- Closes the opening through which a technician reaches the flight computer's plugs in a lunar lander's equipment box.
- Opening: 174 mm wide, 184 mm high, with 34 mm corner radii, in a flat 8 mm cover. Its centre is the datum.
- The cover has six M4 threads: at (±95, ±45) and (0, ±100).
- The cover's upper edge is 118 mm above the centre.
- No pressure difference. Only its own weight at 6 g, and handling.
- It is opened several times before launch, never after.
- One a year.

Nothing presses on this lid, so it only has to cover the hole, stay flat and survive handling. A 2 mm sheet of 5052, laser-cut, does that at about 230 g, or 13 N at 6 g.

It overlaps the opening by 16 mm all round, which makes it 206 x 216 mm and puts the screws in the middle of the overlap, 8 mm from either edge. The corner radius is 34 + 16 = 50 mm, so the overlap stays even round the corners. The upper edge ends 10 mm below that of the cover.

The six holes are 4.5 mm, so the lid drops on without a fight. It needs no hinge: six screws are quick enough for a few openings.

The part in CadQuery (millimetres):

```python
"""Service hatch. The origin is the centre of the cover; the centre of the opening, the brief's datum, lies at (74, 82)."""

import cadquery as cq

SERVICE_HATCH = (206, 216)
SERVICE_HATCH_AT = (74, 82)
SERVICE_HATCH_T = 2
SERVICE_SCREWS = [(x, y) for x in (-95, 95) for y in (-45, 45)] + [(0, -100), (0, 100)]
CLEAR = {3: 3.4, 4: 4.5, 5: 5.5, 6: 6.6, 8: 9, 10: 11}

result = (
    cq.Workplane("XY", origin=(*SERVICE_HATCH_AT, 0))
    .rect(*SERVICE_HATCH)
    .extrude(SERVICE_HATCH_T)
    .edges("|Z")
    .fillet(50)
    .cut(
        cq.Workplane("XY", origin=(*SERVICE_HATCH_AT, 0))
        .pushPoints(SERVICE_SCREWS)
        .circle(CLEAR[4] / 2)
        .extrude(SERVICE_HATCH_T)
    )
)
```
